This cover closes a small servo's gear room and bolts the servo to its panel. Heights run from the servo's underside, y from mid-case toward the output.
- Sits on the housing's lip, 39.1 × 18.4, whose top is at 27.4; eight fine ribs on the lip press into the cover and centre it. The housing's wall round the lip, 40.3 × 19.6, ends at 26.5.
- 2 mm thread-forming screws from below at x ±7.65, y ±18; tips at 32.5.
- Panel face at 26.6: opening 42 × 20.5, 4.4 mm holes on 49 × 10.
- Bearing 6 × 10 × 3 from 34.3, y 10.35, 113 N; its shaft leaves upward. A horn turns above 40.1.
- Pins 1.5 at y −0.65 and 1.2 at y −10.25, tops at 35.9. Their gears end at 33.8 and need 0.2 float.
- Gears up to 16.8 across.
- Stop the output's lug (2.6 wide, radius 7, top 33.8) 95 degrees either side of +y; its wheel ends at 30.9.
- Horn pull 49 N at 45.7, any direction.
- IP42, 50 °C, 100,000 a year.

The panel takes all of the horn's pull through this piece, so bearing seat and ears belong in one moulding of PA6-GF30. Sideways, 49 N acting 19.1 mm above the panel puts about 47 N on each screw. The ears, 2.5 mm thick, then see about 21 MPa at their roots. Their holes are open to the ends, and each ear has a sloping rib.

The bearing presses in from below onto six crush ribs, against a ledge under the turret. The shaft hole is 6.3 mm, narrow enough for grease to fill the gap. The pins slide into sockets with 0.03 mm of play, whose faces stand at 34.0 and so set the gears' float. A rib ties seat and sockets together.

Two buttressed ribs hang down to 32.0. They overlap the lug by 1.8 mm and clear the wheel by 1.1. Blind 1.7 mm pilots take the screws over about 5 mm.

The model, in CadQuery:

```python
"""Top case."""

import cadquery as cq
from math import radians, tan

case_l, case_w, corner_r = 40.7, 20.0, 1.4  # at the lower seam, where the case is widest
wall = 1.1
rib_t = 1.0
draft_angle = 0.5
seam_low_z, seam_high_z, shoulder_z, pad_z = 4.2, 26.6, 34.8, 37.0
edge_r = 0.4
blend_r, root_r, lead_in = 0.6, 0.3, 0.3  # of inside corners and the mouths of seats
lip_h, skirt_t, lip_play = 0.8, 0.5, 0.1  # both seams are stepped
crush, crush_r, crush_play = 0.1, 0.3, 0.04  # seats grip by fine ribs: tight over these and clear between them, on the diameter
narrowing = (seam_high_z - seam_low_z) * tan(radians(draft_angle))  # of each side, from seam to seam
pad_w, pad_end_y, pad_round_r, pad_corner_r, pad_blend_r = 17.6, -13.8, 9.6, 1.0, 3.0
step_r, step_z = 5.8, 36.3  # the round step over gear 2
turret_rings, turret_edge_r, shaft_hole_d = [(13.4, 37.7), (11.6, 38.3)], 0.3, 6.3  # diameter and top of each ring; grease fills the gap round the shaft
ear_span, ear_w, ear_t, ear_r, ear_tip_r, ear_edge_r = 54.8, 18.2, 2.5, 2.0, 0.35, 0.2
mount_l, mount_w, mount_d, mount_slot = 49.0, 10.0, 4.4, 2.7
ear_rib_w, ear_rib_root, ear_rib_tip = 1.3, 1.5, 0.3
screw_x, screw_y, column_r = 7.65, 18.0, 2.15
screw_l = 32.0
head_sunk = 0.5
pilot_d = 1.7
pilot_spare = 0.8
corners = [(sx * screw_x, sy * screw_y) for sx in (-1, 1) for sy in (-1, 1)]
face_widths = (1.0, 1.7, 2.4, 3.7)
output_y, last_centres, idler_centres = 10.35, 11.0, 9.6
middle_y = output_y - last_centres
motor_y = middle_y - idler_centres
deck_z = 23.2
thrust_h = 0.3
thrust_d = 3.2
gear_gap, end_play = 0.5, 0.2  # between wheels that pass, and of each gear along its axis: 0.3 is left however they float
gear1_z = deck_z + thrust_h
gear2_z = gear1_z + face_widths[0] + gear_gap
gear3_z = gear2_z + face_widths[1] + gear_gap
gears_top_z = gear3_z + face_widths[3] + gear_gap + face_widths[2]
middle_pin_d = 1.5
short_pin_d = 1.2
pin_top_z = 35.9
socket_play = 0.03
upper_bearing = (6, 10, 3)
seat_ribs = 6
upper_bearing_z = gears_top_z + gear_gap
relief_h = 0.2
upper_relief_d = 8.4
lug_w = 2.6
stop_angle = 95
stop_r, stop_t, stop_back, stop_z = 5.3, 1.6, 3.2, 32.0


def cone(at, z0, d0, z1, d1):
    """A round feature about the upright through `at`, d0 across at height z0 and d1 at z1."""
    (low, d_low), (high, d_high) = sorted([(z0, d0), (z1, d1)])
    base = cq.Vector(at[0], at[1], low)
    if d_low == d_high:
        solid = cq.Solid.makeCylinder(d_low / 2, high - low, base)
    else:
        solid = cq.Solid.makeCone(d_low / 2, d_high / 2, high - low, base)
    return cq.Workplane(obj=solid)


def boss(at, d, root_z, tip_z, angle=draft_angle):
    """A drafted post, d across at its tip."""
    return cone(at, tip_z, d, root_z, d + 2 * abs(tip_z - root_z) * tan(radians(angle)))


def bore(at, d, mouth_z, floor_z, chamfer_by=0.0, angle=0.0):
    """The tool for a hole that runs up from its mouth, d across at its floor, with a lead-in at its mouth."""
    tool = boss(at, d, mouth_z, floor_z, angle)
    if chamfer_by:
        tool = tool.union(cone(at, mouth_z, d + 2 * chamfer_by, mouth_z + 2 * chamfer_by, d - 2 * chamfer_by))
    return tool


def drafted(outline, z0, z1, end_r=0.0):
    """Extrudes an outline from height z0 up to z1. It narrows on the way by the draft, and its far edges are rounded to end_r."""
    prism = cq.Workplane(origin=(0, 0, z0)).placeSketch(outline).extrude(z1 - z0, taper=draft_angle)
    if end_r:
        prism = prism.faces(">Z").edges().fillet(end_r)
    return prism


def case_outline(inset):
    """The case's section, drawn in by `inset` from that of the lower seam."""
    return (
        cq.Sketch()
        .rect(case_w - 2 * inset, case_l - 2 * inset)
        .vertices()
        .fillet(max(corner_r - inset, blend_r))
        .reset()
    )


def room_outline(inset):
    """The room between the walls and the four screw columns."""
    return (
        cq.Sketch()
        .rect(case_w - 2 * inset, 2 * (screw_y - column_r))
        .rect(2 * (screw_x - column_r), case_l - 2 * inset)
        .clean()
        .vertices(">X or <X or >Y or <Y")
        .fillet(blend_r)
        .reset()
        .vertices(cq.selectors.BoxSelector((-screw_x, -screw_y, -1), (screw_x, screw_y, 1)))
        .fillet(column_r)
        .reset()
    )


def pad_outline(inset):
    """The keyhole of the raised pad: a circle round the output and a panel for the label."""
    end_y = pad_end_y + inset
    return (
        cq.Sketch()
        .push([(0, (end_y + output_y) / 2)])
        .rect(pad_w - 2 * inset, output_y - end_y)
        .reset()
        .push([(0, output_y)])
        .circle(pad_round_r - inset)
        .reset()
        .clean()
        .vertices("<Y")
        .fillet(max(pad_corner_r - inset, blend_r))
        .reset()
        .vertices(cq.selectors.BoxSelector((-pad_w, 0, -1), (pad_w, output_y - 1, 1)))
        .fillet(pad_blend_r)
        .reset()
    )


output, seat_z = (0, output_y), upper_bearing_z + upper_bearing[2]
rebate_z, socket_z = seam_high_z + lip_h, gears_top_z + end_play
ear_z, ceiling_z = seam_high_z + ear_t, pad_z - wall

# Skin: body, raised pad, round step and turret
case = drafted(case_outline(narrowing), seam_high_z, shoulder_z, edge_r)
case = case.union(drafted(pad_outline(0), shoulder_z - wall, pad_z, edge_r))
case = case.union(boss((0, motor_y), 2 * step_r, shoulder_z, step_z).faces(">Z").edges().fillet(edge_r))
for d, top_z in turret_rings:
    case = case.union(boss(output, d, pad_z, top_z).faces(">Z").edges().fillet(turret_edge_r))
reach = turret_rings[0][0] / 2 + root_r
case = case.edges(
    cq.selectors.BoxSelector(
        (-reach, output_y - reach, pad_z - 0.1), (reach, output_y + reach, pad_z + 0.1), boundingbox=True
    )
).fillet(root_r)

# Ears with four open holes, and a rib on each
ears = (
    cq.Sketch()
    .rect(ear_w, ear_span)
    .vertices()
    .fillet(ear_r)
    .reset()
    .rarray(mount_w, mount_l, 2, 2)
    .circle(mount_d / 2, mode="s")
    .reset()
    .rarray(mount_w, ear_span, 2, 2)
    .rect(mount_slot, mount_d, mode="s")
    .reset()
    .clean()
)
slot_x = (mount_w + mount_slot) / 2 + 0.1
ears = (
    ears.vertices(
        cq.selectors.BoxSelector((-slot_x, mount_l / 2 + 0.5, -1), (slot_x, ear_span, 1))
        + cq.selectors.BoxSelector((-slot_x, -ear_span, -1), (slot_x, -mount_l / 2 - 0.5, 1))
    )
    .fillet(ear_tip_r)
    .reset()
)
case = case.union(drafted(ears, seam_high_z, ear_z, ear_edge_r))
tip, root = ear_span / 2 - lip_play, case_l / 2 - wall
side = [(tip, -wall), (tip, ear_rib_tip), (root, ear_rib_root)]
ribs = (
    cq.Workplane("YZ", origin=(0, 0, ear_z))
    .polyline(side + [(-y, z) for y, z in reversed(side)])
    .close()
    .extrude(ear_rib_w / 2, both=True)
    .edges("not |X")
    .filter(lambda edge: edge.Center().z > ear_z)
    .fillet(ear_edge_r)
)
case = case.union(ribs)

# Gear room, with the rebate for the middle case's lip
case = case.cut(
    cq.Workplane(origin=(0, 0, seam_high_z)).placeSketch(case_outline(narrowing + skirt_t)).extrude(lip_h)
)
case = case.cut(drafted(room_outline(narrowing + wall), rebate_z, shoulder_z - wall, root_r))
case = case.cut(drafted(pad_outline(wall), shoulder_z - wall - root_r, ceiling_z, root_r))
case = case.cut(bore((0, motor_y), 2 * (step_r - wall), shoulder_z - wall, step_z - wall, angle=draft_angle))

# Bearing seat and pin sockets, tied by a rib
case = case.union(boss(output, upper_bearing[1] + 2 * wall, ceiling_z, upper_bearing_z))
case = case.union(
    cq.Workplane(origin=(0, pad_end_y + wall / 2, socket_z + rib_t)).box(
        rib_t, output_y - pad_end_y, ceiling_z - socket_z - rib_t, centered=(True, False, False)
    )
)

# The bearing's outer ring rests on a narrow land along each crush rib; these taper toward the mouth
case = case.cut(bore(output, upper_bearing[1] + crush_play, upper_bearing_z, seat_z, lead_in))
rib_at = (upper_bearing[1] / 2 - crush + crush_r, output_y)
rib_tip_z = upper_bearing_z + lead_in
knee_z = rib_tip_z + lead_in
crush_rib = cone(rib_at, seat_z, 2 * crush_r, knee_z, 2 * crush_r).union(
    cone(rib_at, knee_z, 2 * crush_r, rib_tip_z, crush_r / 2)
)
for k in range(seat_ribs):
    case = case.union(crush_rib.rotate((0, output_y, 0), (0, output_y, 1), 360 * k / seat_ribs))
case = case.cut(bore(output, upper_bearing[1] - crush, upper_bearing_z, seat_z))
case = case.cut(bore(output, upper_relief_d, seat_z, seat_z + relief_h))
case = case.cut(bore(output, shaft_hole_d, seat_z, turret_rings[-1][1]))

for y, d in ((middle_y, middle_pin_d), (motor_y, short_pin_d)):
    case = case.union(boss((0, y), thrust_d, ceiling_z, socket_z))
    case = case.cut(bore((0, y), d + socket_play, socket_z, pin_top_z + end_play, lead_in))

# Two buttressed ribs that stop the output gear's lug
for hand in (-1, 1):
    for back, out in ((stop_t, case_w / 2 - stop_r), (stop_back, stop_t)):
        place = cq.Location((0, output_y, 0), (0, 0, 1), hand * stop_angle) * cq.Location(
            (-hand * (lug_w + back) / 2, stop_r + out / 2, 0)
        )
        stop = (
            cq.Sketch()
            .push([place])
            .rect(back, out)
            .reset()
            .rect(case_w - 2 * (narrowing + wall - root_r), case_l, mode="i")
        )
        # drawn upward from the ceiling, then turned down
        case = case.union(drafted(stop, ceiling_z, 2 * ceiling_z - stop_z).mirror("XY", (0, 0, ceiling_z)))

for corner in corners:
    case = case.cut(bore(corner, pilot_d, rebate_z, head_sunk + screw_l + pilot_spare, lead_in, draft_angle))

result = case
```
